When a towed field platform of up to 1,100 kg rides on a flatbed lorry, it is tied down at its four corners. Design the eye for one corner. It sits on the vertical outer face of a steel box rail, which is 100 mm high with 6 mm corner radii and 3 mm walls. It takes a bow shackle with a 16 mm pin and 20 mm between its cheeks, which reach 13 mm past the pin's axis. Hard braking at 0.8 g can put the whole 8.6 kN on one eye, pulling outwards or down. Four are needed a year, for outdoor use.

One flat plate standing square to the rail does the job, cut by laser from 8 mm S235 and welded on. Eight millimetres pass easily between the shackle's cheeks.

The root is 84 mm high, which stays on the flat part of the rail's face, between its corner radii. The 22 mm hole lies 38 mm out, so the cheeks keep 25 mm from the rail, and 18 mm below the middle. The upper edge slopes back to the root, where the metal isn't needed.

A downward pull gives 8.6 kN x 38 mm = 327 N m at the root, about 35 MPa. An outward pull has to shear two strips of 13 x 8 mm beyond the hole, at 41 MPa. The outer corners are rounded to 14 mm, to spare straps and shins. The plate is weak against a pull square to its face, so lashings should run in its plane.

The part in CadQuery (millimetres):

```python
"""Lashing eye."""

import cadquery as cq

# Stands square to the end rail
result = (
    cq.Workplane("XY")
    .polyline([(0, -42), (62, -42), (62, -5), (12, 42), (0, 42)])
    .close()
    .extrude(8)
    .edges("|Z and >X")
    .fillet(14)
    .faces(">Z")
    .workplane(origin=(38, -18, 8))
    .hole(22)
)
```
